This is the front half of a small robot camera's housing. Datum: the point where the lens axis crosses the seam with the rear half.

- Sensor board, 30 x 22 x 1.2, its front face on the seam, with 3.85 mm holes 11.5 either side of the axis. The lens tube is 14 in diameter and ends 21.5 ahead.
- Rear half: 3.85 mm sockets behind the same holes, their floors 2.25 behind the seam. Tapping screws 2.2 x 9.5 come through them, their heads seated 3.8 behind the seam. The seam outline is 42 wide, from 21.4 below to 19.1 above, plus a crest 27 wide that rises to 20.6.
- Neck: a post 4.5 x 17, centred on the seam, comes up through the floor; its collar and flange leave a 2.3 gap starting 21.5 below.
- A coloured lens surround is glued on in front, its back 18.5 ahead at the axis and falling back 0.41 per mm sideways.
- Microphone opening 13.1 above.

It gets knocked about. 2,000 a year.

ABS takes knocks and glues well, and a moulding can hold all these locations in one piece. Walls are 2 mm, except at the crest, which is solid and makes the top up to 3.5 mm thick. That can leave a sink mark, so before the mould is made the crest must be cored out from inside, by up to 1.5 mm, to leave 2 mm there too. Every outside facet leans in from the seam, so the shell draws straight off forward.

Two bosses run back to the seam and end in spigots, 3.6 mm in diameter and 2 mm long. They pass through the sensor board and on into the rear half, so they line up all three parts before a screw goes in. The 1.8 mm pilot holes start in the spigots, which gives each screw about 7.7 mm of plastic.

The lens hole is about 14.6 mm at the back and drafted, still clear of the tube at its front end. The face round it is sunk to take the surround, with a brow and chin standing out above and below. The floor has half of the neck's slot, with 0.1 to 0.2 mm of play, and a 2 mm hole serves the microphone.

The model, in CadQuery:

```python
"""Camera front shell. x points forward, y to the left, z up; the brief's datum, where the lens axis crosses the seam, lies at (3, 0, 34.4)."""

from math import radians, tan
import cadquery as cq

SIDES = (1, -1)  # left, right
DRAFT = 1
SEAM_X = 3
HEAD_FRONT = 26
HEAD_BOTTOM = 13
HEAD_TOP = 53.5
CREST_TOP = 55
SHELL_WALL = 2
VISOR_T = 1.2
LENS_Z, LENS_D, LENS_PLAY, MIC_Z, MIC_D = 34.4, 14, 0.7, 47.5, 2
CROWN, SHOULDER, JAW, KEEL = (SEAM_X, 15.5, HEAD_TOP), (SEAM_X, 21, 51), (SEAM_X, 21, 14.5), (SEAM_X, 19, HEAD_BOTTOM)
TEMPLE, BROW_TOP, BROW_TIP, CHEEK, CHIN, CHIN_TIP = (14.5, 18, 46.2), (16, 14.8, 53.2), (24, 0, 43.4), (10, 19.2, 34.5), (22, 16, 22), (25, 0, 23.5)
CREST, CREST_FOOT, BROW_FROM = (SEAM_X, 13.5, CREST_TOP), (SEAM_X, 15, 52.5), 38


def across(a, b):
    """The facet that runs straight across the head through two points (x, z)."""
    return (a[0], 0, a[-1]), (a[0], 1, a[-1]), (b[0], 0, b[-1])


FRONT_FACETS = [across(CROWN, (23, 53.1)), (CROWN, SHOULDER, BROW_TOP), (SHOULDER, TEMPLE, BROW_TOP), (SHOULDER, JAW, CHIN), (JAW, KEEL, (22, 14, 13.4)),
                across(KEEL, (25, 13.5)), (CHIN_TIP, (25.5, 0, 13.5), CHIN), ((25.4, 1.5, 13.5), (22.2, 15.8, 17.5), (16, 15.5, 13.3))]
BROW_FACET = (BROW_TIP, (23.2, 0, 53), TEMPLE)
RECESS_FACETS = [(BROW_TIP, TEMPLE, (14, 0, 42.9)), across(CHEEK, TEMPLE), across(CHEEK, CHIN), (CHIN_TIP, CHIN, (16, 0, 24))]
VISOR_FACETS = [((22, 0, 43), (23.8, 0, 23.5), (15, 16.3, 46)), ((15, 16.3, 46), (20.2, 13.5, 23.5), (11, 18.3, 34.5))]
CREST_SIDE = (CREST, CREST_FOOT, (14, 13, 54.8))
FRONT_CRESTS = [[across(CREST, (15, 54.8)), CREST_SIDE, ((12.5, 13, 54.8), (19.5, 0, 54.7), (20.2, 0, 53))],  # in two tiers
                [across((SEAM_X, 54.2), (15, 54)), CREST_SIDE, ((14, 13, 54), (21.3, 0, 53.9), (21.8, 0, 53))]]
PILOT_D = 1.8
SHELL_SCREWS = [(s * 11.5, LENS_Z) for s in SIDES]
PILOT_DEPTH = 11.5
FRONT_BOSS_D = 5.4
SPIGOT_D = 3.6
SPIGOT_L = 2
NECK_HALF = 8.5
NECK_T = 4.5
NECK_PLAY = 0.2


def block(x0, x1, y0, y1, z0, z1):
    return cq.Workplane("XY", origin=(x0, y0, z0)).box(x1 - x0, y1 - y0, z1 - z0, centered=False)


def cones(d, x0, x1, spots):
    """Drafted pins: d across at x0, narrowing toward x1."""
    length = abs(x1 - x0)
    direction = cq.Vector(0, 0, 1 if x1 > x0 else -1)
    pin = cq.Solid.makeCone(d / 2, d / 2 - length * tan(radians(DRAFT)), length, cq.Vector(0, 0, 0), direction)
    return cq.Workplane("YZ", origin=(x0, 0, 0)).pushPoints(spots).eachpoint(lambda loc: pin.moved(loc), True)


def faceted(facets, inset=0, x=(-20, 40), z=(0, 60), inside=(0, 0, LENS_Z)):
    """The left half of a body that is bounded by facets, each moved inward by inset."""
    body = block(*x, 0, 30, *z)
    for corners in facets:
        a, b, c = (cq.Vector(*corner) for corner in corners)
        normal = (b - a).cross(c - a).normalized()
        outward = normal if normal.dot(a - cq.Vector(*inside)) > 0 else normal * -1
        facet = cq.Plane(origin=a - outward * inset, normal=outward)
        body = body.cut(cq.Workplane(facet).rect(300, 300).extrude(300))
    return body


def recess(grown):
    return faceted(RECESS_FACETS, -grown, inside=(HEAD_FRONT, 0, LENS_Z))


def front_half(inset):
    """The front shell's left half, solid: its outside, or with inset the room in it."""
    hollow = recess(inset).cut(faceted(VISOR_FACETS, VISOR_T + inset))
    beyond_brow = block(SEAM_X, 40, 0, 30, BROW_FROM, 60).cut(faceted([BROW_FACET], inset))
    return faceted(FRONT_FACETS, inset, (SEAM_X, 40)).cut(beyond_brow).cut(hollow)


def whole(half):
    return half.union(half.mirror("XZ"))


def front_shell_skin():
    half = front_half(0)
    for tier in FRONT_CRESTS:
        half = half.union(faceted(tier, x=(SEAM_X, 40), z=(CREST_FOOT[2], 60)))
    return whole(half)


room = whole(front_half(SHELL_WALL)).cut(cones(FRONT_BOSS_D, CHIN[0], SEAM_X, SHELL_SCREWS))  # bosses
lens_bore = cones(LENS_D + LENS_PLAY, TEMPLE[0], HEAD_FRONT, [(0, LENS_Z)])
mic_hole = cq.Workplane("YZ", origin=(TEMPLE[0], 0, MIC_Z)).circle(MIC_D / 2).extrude(HEAD_FRONT - TEMPLE[0])
neck_slot = block(SEAM_X - (NECK_T + NECK_PLAY) / 2, SEAM_X + (NECK_T + NECK_PLAY) / 2,
                  -NECK_HALF - NECK_PLAY, NECK_HALF + NECK_PLAY, 0, HEAD_BOTTOM + SHELL_WALL + 0.5)

result = (
    front_shell_skin()
    .cut(room)
    .union(cones(SPIGOT_D, SEAM_X, SEAM_X - SPIGOT_L, SHELL_SCREWS))  # spigots that locate the sensor board and the rear shell
    .cut(cones(PILOT_D, SEAM_X - SPIGOT_L, SEAM_X - SPIGOT_L + PILOT_DEPTH, SHELL_SCREWS))
    .cut(lens_bore)
    .cut(mic_hole)
    .cut(neck_slot)
)
```
